This shaft takes the throw of a spring-driven crank to the insulating tube that opens and closes our switch's three poles.

Measure forward from the joint face behind the mechanism:
- 0 to 8 mm: a steel flange with a 32 mm square hole. Its rear face is the joint face, and is machined true once it is on the shaft.
- 17 to 29 mm: bronze bush, 25 mm bore.
- 30.5 to 56.5 mm: crank hub, 19 mm square hole, flats parallel to the flange's.
- 102.5 to 112.5 mm: bronze bush, 16 mm bore. Crank and a loose spacer go on from this end.

Behind the face, a coupling with a 24 mm bore is 8 mm thick, and the tube, 24 mm square inside, starts at 9 mm. Both must be centred on the shaft.

The shaft swings 40°. Buffers stop the crank, taking 13 J in 4.5 mm at a radius of 140 mm: up to 13 / 0.0045 x 0.14 = 400 N m on average. It sees 1,000 close-open cycles at -40 to 50 °C. 800 a year.

Torque at the stop decides the steel. The buffers push harder as they are squeezed, so its peak is about twice the average, 800 N m. The crank's square is 18.94 mm across, and 800,000 / (0.208 x 18.94³) gives about 570 MPa of shear if all of it passes. Quenched and tempered bar as sold yields at about 650 MPa, or 375 in shear, and isn't sure to hold that. So the shaft is 42CrMo4, turned, with both squares milled, and after rough turning it is quenched and tempered to a yield of at least 1,000 MPa, or about 580 in shear.

Diameters fall toward the front, from a 45 mm collar to a 24.94 mm journal, the square and a 15.94 mm journal. Crank and spacer can then slide on from that end, and a clip groove beyond the front bush holds the shaft.

The flange sits on a 31.94 mm square head, against the 8 mm long collar, and is welded there. This steel cracks beside a cold weld, so both pieces are preheated to about 300 °C, and cooled slowly afterwards. The head ends 0.5 mm below the flange's rear face, so the face can be trued without cutting into it. The collar leaves 1 mm to the rear bush.

Behind the face, a 23.8 mm pilot runs back 17 mm. It passes through the coupling and 8 mm into the tube, and centres both.

The model, in FreeCAD:

```python
"""Output shaft. A pilot for the drive tube, a square head and a collar for the flange, a journal, a square for the crank, and the front journal."""

import FreeCAD as App
import Part
from FreeCAD import Vector

PLAY = 0.2
RUN = 0.06
ROOT_R = 0.5  # in the corner between collar and rear journal
SHAFT_D = 25
SQUARE = 19
TUBE_W = 40
TUBE_WALL = 8
FRONT_SIDE_Y = 51
REAR_SIDE_Y = 131
OUTPUT_Y = 126
CRANK_HUB_L = 26
JOURNAL_D = 16
COUPLING_T = 8
SHAFT_COLLAR_D = 45
SHAFT_COLLAR_L = 8
HEAD_D = 40
HEAD_SQUARE = 32
HEAD_SHORT = 0.5
TUBE_PILOT_D, TUBE_PILOT_L = TUBE_W - 2 * TUBE_WALL, 17  # the shaft's end centres coupling and tube
COUPLING_Y = REAR_SIDE_Y + 9 + ROOT_R + SHAFT_COLLAR_L + COUPLING_T


def profile(corners):
    """The half section (radius, z) of a round piece."""
    points = [Vector(a, 0, b) for a, b in corners]
    return Part.Face(Part.makePolygon(points + points[:1]))


def flats(z, length, across=SQUARE):
    """What is milled off a shaft to leave its driving square."""
    side = across - RUN
    core = Part.makeBox(side, side, length, Vector(-side / 2, -side / 2, z))
    return Part.makeCylinder(SHAFT_D, length, Vector(0, 0, z)).cut(core)


def groove(inner, outer, z, width):
    return profile([(inner / 2, z), (outer / 2, z), (outer / 2, z + width), (inner / 2, z + width)])


square, clip, r, journal = COUPLING_Y - OUTPUT_Y, COUPLING_Y - FRONT_SIDE_Y + 7 + PLAY, (SHAFT_D - RUN) / 2, (JOURNAL_D - RUN) / 2
pilot, collar, thrust = (TUBE_PILOT_D - PLAY) / 2, SHAFT_COLLAR_D / 2, COUPLING_T + SHAFT_COLLAR_L
origin, axis = Vector(0, 0, 0), Vector(0, 0, 1)

shaft = profile([(0, -TUBE_PILOT_L), (pilot - 1, -TUBE_PILOT_L), (pilot, 1 - TUBE_PILOT_L), (pilot, HEAD_SHORT), (HEAD_D / 2, HEAD_SHORT), (HEAD_D / 2, COUPLING_T), (collar, COUPLING_T),
                 (collar, thrust), (r, thrust), (r, square + CRANK_HUB_L), (journal, square + CRANK_HUB_L), (journal, clip + 4), (journal - 1, clip + 5), (0, clip + 5)]).revolve(origin, axis, 360)
root = [e for e in shaft.Edges
        if isinstance(e.Curve, Part.Circle) and abs(e.Curve.Radius - r) < 1e-4 and abs(e.Curve.Center.z - thrust) < 1e-4]
shaft = shaft.makeFillet(ROOT_R, root)
shaft = shaft.cut(flats(0, COUPLING_T, HEAD_SQUARE))
shaft = shaft.cut(flats(square, CRANK_HUB_L))
shaft = shaft.cut(groove(12, JOURNAL_D, clip, 1.35).revolve(origin, axis, 360))  # DIN 6799 12

result = shaft.removeSplitter()
Part.show(result)
```
